This part covers the middle of a wheelchair's rear wheel, over the hub's end and the rim's screws. It must push on and pull off by hand. Depths in mm, outward from the face of the rim's web:

- Rim: a round recess of 196 diameter, 11 deep.
- Hub: 114 diameter, with an O-ring (111 × 2.5) in a groove of 111 diameter, centred at depth 2.6. The hub's nose, 38 diameter, reaches 11, and the head of the fixed axle's screw in its middle 12.95.
- The O-ring is to hold the cap and keep water out.
- It may stand no more than 10 proud of the rim, for doorways.
- Sun, kerb dirt and light knocks.
- 600 a year.

At 600 a year a simple open-and-shut injection mould is worth having, and ASA stands sunlight. The shell is a shallow dome with a 2 mm wall, 195 mm across, so it enters the recess with 0.5 mm all round. Its top stands 16.5 mm above the web, 5.5 mm proud of the rim. That leaves 3.5 mm over the hub's nose, and 1.55 mm over the axle's screw head, which stands still while the cap turns. The skirt ends 0.5 mm above the web, so a push can bring the cap down by that much. That leaves 1.05 mm over the screw even with the skirt down on the web. A dome 1.5 mm lower would clear the screw by only 0.05 mm, and a push would make it rub. The first caps must still be checked for rubbing.

Inside, a ring grips the O-ring. Its bore is about 115.2 mm there, which squeezes the 2.5 mm cord by 16%, enough to hold and seal. The mouth opens to 116.2 mm over the first 1.4 mm. The free O-ring measures 116 mm, so the cap slides over it without shearing it.

The grip ring is about 1.1 mm thick behind that lead-in, and 1.4 mm where it meets the face. That is 70% of the 2 mm wall, over the usual 50 to 60%, so a faint sink mark may show outside; a fine texture in the mould helps to hide it. Skirt and ring are both tapered to leave the mould.

With a plain dome the cap couldn't be pulled off by hand: its edge lies 1 mm below the rim's, behind a gap of 0.5 mm, so fingers would find no hold. It therefore has two finger holes of 28 mm diameter, opposite each other and 77 mm from the middle, between ring and skirt. The cap is pushed on with the holes between the rim's screws, so that these stay covered. The rim's web is dished behind them, which leaves about 20 mm for the fingertips. They lie outside the O-ring, so the hub's end stays dry, and the same simple mould can form them. Dirt that gets in through them is wiped out with the cap off.

The model, in OpenSCAD:

```openscad
// Rear cap. z runs outward along the wheel's axle; the face of the rim's web lies at z = 76.

$fn = 360;

CAP_BORE = 115;
CAP_LEAD_IN = [0.5, 1.4];  // out and along; it opens the cap's mouth past the O-ring
REAR_CAP = 196;
CAP_WALL = 2;
CAP_TOP = 92.5;  // the fixed axle's screw head, under the wall, reaches 88.95
CAP_FROM = 76.5;
FINGER_HOLE_D = 28;
FINGER_HOLE_AT = 77;  // distance from the middle
ARC_STEPS = 16;

function unit(v) = v / norm(v);
function xy(p) = [p[0], p[1]];
function reverse(points) = [for (i = [len(points) - 1 : -1 : 0]) points[i]];

// The points of one corner, rounded by its third number.
function corner(before, here, after) =
    let (p = xy(here), radius = here[2])
    radius == 0 ? [p] :
    let (
        back = unit(xy(before) - p),
        on = unit(xy(after) - p),
        half = acos(back * on) / 2,
        centre = p + unit(back + on) * radius / sin(half),
        start = p + back * radius / tan(half) - centre,
        from = atan2(start[1], start[0]),
        sweep = sign(cross(on, back)) * (180 - 2 * half)
    )
    [for (i = [0 : ARC_STEPS])
        let (a = from + sweep * i / ARC_STEPS)
        centre + radius * [cos(a), sin(a)]];

// A polygon whose corners are rounded by their third number.
module outline(points) {
    n = len(points);
    polygon([for (i = [0 : n - 1])
        each corner(points[(i + n - 1) % n], points[i], points[(i + 1) % n])]);
}

// A wheel cap's face: a shallow dome on a drafted skirt that turns in at z = edge.
function dome(radius, edge, inset) =
    let (r = radius - inset, top = CAP_TOP - inset)
    [[r, CAP_FROM, 0], [r - 0.1, edge - inset, 3 - inset], [r / 2, top, 3 * r], [0, top, 0]];

// It grips the hub's O-ring.
module grip(radius, edge) {
    top = CAP_TOP - CAP_WALL;
    mouth = CAP_BORE / 2 + 0.1;
    out = CAP_LEAD_IN[0];
    along = CAP_LEAD_IN[1];
    intersection() {
        polygon([
            [mouth, CAP_FROM + along],
            [mouth + out, CAP_FROM],
            [CAP_BORE / 2 + 1.2, CAP_FROM],
            [CAP_BORE / 2 + 1.35, top],
            [CAP_BORE / 2 - 0.05, top]
        ]);
        outline(concat([[0, CAP_FROM, 0]], dome(radius, edge, CAP_WALL / 2)));
    }
}

module wheel_cap(radius, edge) {
    difference() {
        rotate_extrude() {
            outline(concat(dome(radius, edge, 0), reverse(dome(radius, edge, CAP_WALL))));
            grip(radius, edge);
        }
        for (y = [-FINGER_HOLE_AT, FINGER_HOLE_AT])  // between the rim's screws
            translate([0, y, 0])
                cylinder(d = FINGER_HOLE_D, h = 2 * CAP_TOP, center = true);
    }
}

wheel_cap(REAR_CAP / 2 - 0.5, 86);
```
